This lid closes the underside of a small servo and supports its circuit board. Positions are from the middle of the underside, z up.

- Middle case above: rim at z = 2.7, 18.96 x 38.96 mm outside, 16.76 x 36.76 mm inside, with 2 mm radius screw posts in the corners
- Four case screws at x = ±7.2, y = ±17.2: 2 mm shank, head 3.8 mm across and 1.66 mm high, which must not stand out below
- Board: underside z = 2.7, 16.2 mm wide for 13.2 mm each side of the middle, then 10 mm wide; parts hang under it; press it up near y = ±9.7
- Rubber grommet at the +y end: close its notch and squeeze it 0.4 mm
- The servo passes a 41 x 20.5 mm opening
- Dry use, 0 to 45 °C
- Quantity: 100,000 a year

Most of this lid's shape comes from keeping the screw heads inside a 2.7 mm depth. The corners are cut open to z = 1.8, which hides a 1.66 mm head and leaves 0.9 mm of plastic above it to clamp.

It is injection moulded in glass-filled PBT, with a 1.1 mm floor. That leaves 1.6 mm under the board for its parts.

Four ledges, 4 mm long, rise to z = 2.7 and carry the board by its long edges, clear of the parts in its middle. Four short lips go 0.9 mm into the middle case with 0.1 mm of play. They stand between the board's shoulders and the screw posts, where the side walls are free.

The rim runs straight across under the grommet, so it closes the notch without a feature of its own. The outer walls draft 1 degree, and the lower edge is rounded by 1 mm.

CAD program (CadQuery, mm):

```python
"""Bottom cover."""

from math import radians, tan
import cadquery as cq

CASE_W, CASE_L, CASE_R = 18.6, 38.6, 1.5
WALL = 1.1
DRAFT = 0.5
EDGE = 0.2
INSIDE_R = 0.3
BOTTOM_SEAM_Z = 2.7
TOP_SEAM_Z = 23.6
BASE_GROWTH = (TOP_SEAM_Z - BOTTOM_SEAM_Z) * tan(radians(DRAFT))
SCREW_X, SCREW_Y = 7.2, 17.2
POST_R = 2.0
LIP_T = 0.8
DECK_Z, DECK_T = 21.8, 1.1
UNDER_DECK_Z = DECK_Z - DECK_T
BOARD_RIB_Y = 9.7
FLOOR_T = 1.1
NOTCH_Z, NOTCH_R, NOTCH_WALL, FOOT_R = 1.8, 2.2, 0.9, 1.0
CLEAR_D, COVER_PLAY, COVER_LIP_H, LEDGE_L = 2.3, 0.1, 0.9, 4.0
MOTOR_L = 17.0
BOARD_T = 1.0
BOARD_NOTCH_Y = 13.2
BOARD_Z = UNDER_DECK_Z - MOTOR_L - BOARD_T
CORNERS = [(sx * SCREW_X, sy * SCREW_Y) for sx in (1, -1) for sy in (1, -1)]


def level(z):
    return cq.Workplane("XY", origin=(0, 0, z))


def under(z):
    """The level z, facing down."""
    return cq.Workplane(cq.Plane(origin=(0, 0, z), xDir=(-1, 0, 0), normal=(0, 0, -1)))


def outline(inset=0.0):
    """The case seen from above."""
    return (
        cq.Sketch()
        .rect(CASE_W - 2 * inset, CASE_L - 2 * inset)
        .vertices()
        .fillet(CASE_R - inset)
    )


def corner_blocks(radius, z0, z1):
    """Four blocks that fill the corners from z0 to z1, each rounded about its case screw."""
    size = 4 * radius
    return (
        level(z0)
        .rarray(2 * SCREW_X + size / 2, 2 * SCREW_Y + size / 2, 2, 2)
        .rect(size, size)
        .extrude(z1 - z0)
        .edges("|Z")
        .fillet(radius)
    )


def room(inset, z0, z1, post_r):
    """The inside of a case part, between its walls and screw posts, rounded at the floor."""
    return (
        level(z0)
        .rect(CASE_W - 2 * inset, CASE_L - 2 * inset)
        .extrude(z1 - z0)
        .cut(corner_blocks(post_r, z0, z1))
        .faces("<Z")
        .edges()
        .fillet(INSIDE_R)
    )


inside = room(WALL - BASE_GROWTH + COVER_PLAY, FLOOR_T, BOTTOM_SEAM_Z, NOTCH_R + NOTCH_WALL)
lip_pitch = CASE_W + 2 * (BASE_GROWTH - WALL - COVER_PLAY) - LIP_T
lip_y0, lip_y1 = BOARD_NOTCH_Y + COVER_PLAY, SCREW_Y - POST_R - COVER_PLAY

part = (
    under(BOTTOM_SEAM_Z)
    .placeSketch(outline(-BASE_GROWTH))
    .extrude(BOTTOM_SEAM_Z, taper=2 * DRAFT)
    .faces("<Z")
    .edges()
    .fillet(FOOT_R)
    .cut(inside)
)

# Ledges under the board, and four lips that enter the middle case between the board's shoulders and the screw posts
ledges = (
    level(FLOOR_T)
    .rarray(lip_pitch, 2 * BOARD_RIB_Y, 2, 2)
    .rect(LIP_T, LEDGE_L)
    .extrude(BOARD_Z - FLOOR_T)
)
lips = (
    level(FLOOR_T)
    .rarray(lip_pitch, lip_y0 + lip_y1, 2, 2)
    .rect(LIP_T, lip_y1 - lip_y0)
    .extrude(BOTTOM_SEAM_Z + COVER_LIP_H - FLOOR_T)
)
part = part.union(ledges).union(lips).faces(">Z").edges().chamfer(EDGE)

# Open corners for the screw heads
part = part.cut(corner_blocks(NOTCH_R, 0, NOTCH_Z))
part = part.cut(level(0).pushPoints(CORNERS).circle(CLEAR_D / 2).extrude(BOTTOM_SEAM_Z))

result = part
```
